Along one side of a linear slide we need a holder for position switches, which the user can set anywhere over a 300 mm stroke.

It spans two end plates whose side faces lie in one plane. Heights are from the machine bed, lengths from the middle of the gap between the plates. The gap runs from -181 to +181 mm; the plates end at -203.5 and +193.5 mm. Each has an M3 hole at height 16 mm, threaded 4.8 mm deep, at -190 and +186 mm. The moving block passes 1.5 mm behind the plane of the side faces.

Switches are held by M3 screws in square nuts, 5.5 mm across and 1.8 mm thick, at height 16 mm. Their leads, up to 3 mm thick, must lie tidily alongside. Stay within 12 mm of the plates and below 25 mm. The load is only the switches, but vibration must not loosen anything. Volume: 5,000 a year.

A constant section gives a free choice of switch position, so this is a 6063-T6 extrusion, sawn to 384 mm, drilled and anodised.

The upper slot is 6 mm high, so a 5.5 mm square nut slides but cannot turn. Its 3.4 mm mouth passes an M3 screw, and 1.3 mm lips hold the nut. Below it a groove 4 mm deep, with a 3.5 mm opening over its lip, takes the leads. The rail is 7.5 mm thick, 9.5 mm at the foot, and its back stays clear of the block.

The mounting screws sit inside the slot, 376 mm apart. A 6.4 mm counterbore opens the lips for their heads and goes 0.4 mm into the 2 mm floor. That pocket takes a toothed lock washer, since so short a grip won't hold its preload alone. With the washer let in, an M3 x 6 screw still has 4 mm of thread in the plate.

CAD program (CadQuery, mm):

```python
"""Switch rail. y = 0 is the rail's own middle, which lies at -2 mm from the middle of the gap; z = 0 is the machine bed."""

import cadquery as cq

EDGE = 0.3
RAIL_L, RAIL_AT = 384, -2
RAIL_BOTTOM, RAIL_TOP, RAIL_W, RAIL_FOOT_W = 1.5, 20.5, 7.5, 9.5
RAIL_BACK, RAIL_WALL, RAIL_LIP, RAIL_LIP_Z, RAIL_WEB_X = 2, 1.5, 1.3, 8, 2.7
SLOT_Z = 16
SLOT_H, SLOT_MOUTH = 6, 3.4  # takes a DIN 562 M3 nut
RAIL_HOLE_INSET = 4
RAIL_CBORE_D = 6.4
TOOTHED_T = 0.4
RAIL_SEAT = RAIL_BACK - TOOTHED_T  # the washer is let into the slot's floor, so the screw keeps its length of thread
RAIL_SCREWS_Y = [RAIL_AT + side * (RAIL_L / 2 - RAIL_HOLE_INSET) for side in (-1, 1)]


def rail_section():
    """In (x, z): a slot for the switch nuts above, a groove for the leads below. x = 0 lies on the plates."""
    floor, ceiling = RAIL_BOTTOM + RAIL_WALL, SLOT_Z - SLOT_H / 2 - RAIL_WALL
    points = [
        (0, RAIL_BOTTOM),
        (RAIL_FOOT_W, RAIL_BOTTOM),
        (RAIL_FOOT_W, RAIL_LIP_Z),
        (RAIL_FOOT_W - RAIL_LIP, RAIL_LIP_Z),
        (RAIL_FOOT_W - RAIL_LIP, floor),
        (RAIL_WEB_X + RAIL_WALL, floor),
        (RAIL_WEB_X + RAIL_WALL, ceiling),
        (RAIL_W, ceiling),
        (RAIL_W, SLOT_Z - SLOT_MOUTH / 2),
        (RAIL_W - RAIL_LIP, SLOT_Z - SLOT_MOUTH / 2),
        (RAIL_W - RAIL_LIP, SLOT_Z - SLOT_H / 2),
        (RAIL_BACK, SLOT_Z - SLOT_H / 2),
        (RAIL_BACK, SLOT_Z + SLOT_H / 2),
        (RAIL_W - RAIL_LIP, SLOT_Z + SLOT_H / 2),
        (RAIL_W - RAIL_LIP, SLOT_Z + SLOT_MOUTH / 2),
        (RAIL_W, SLOT_Z + SLOT_MOUTH / 2),
        (RAIL_W, RAIL_TOP),
        (0, RAIL_TOP),
        (0, ceiling),
        (RAIL_WEB_X, ceiling),
        (RAIL_WEB_X, floor),
        (0, floor),
    ]
    return cq.Workplane("XZ").polyline(points).close()


rail = rail_section().extrude(RAIL_L / 2, both=True).edges("|Y").fillet(EDGE)
rail = (
    rail.copyWorkplane(cq.Workplane("YZ", origin=(RAIL_W, 0, SLOT_Z)))
    .pushPoints([(y - RAIL_AT, 0) for y in RAIL_SCREWS_Y])
    .cboreHole(SLOT_MOUTH, RAIL_CBORE_D, RAIL_W - RAIL_SEAT, RAIL_W)
)

result = rail
```
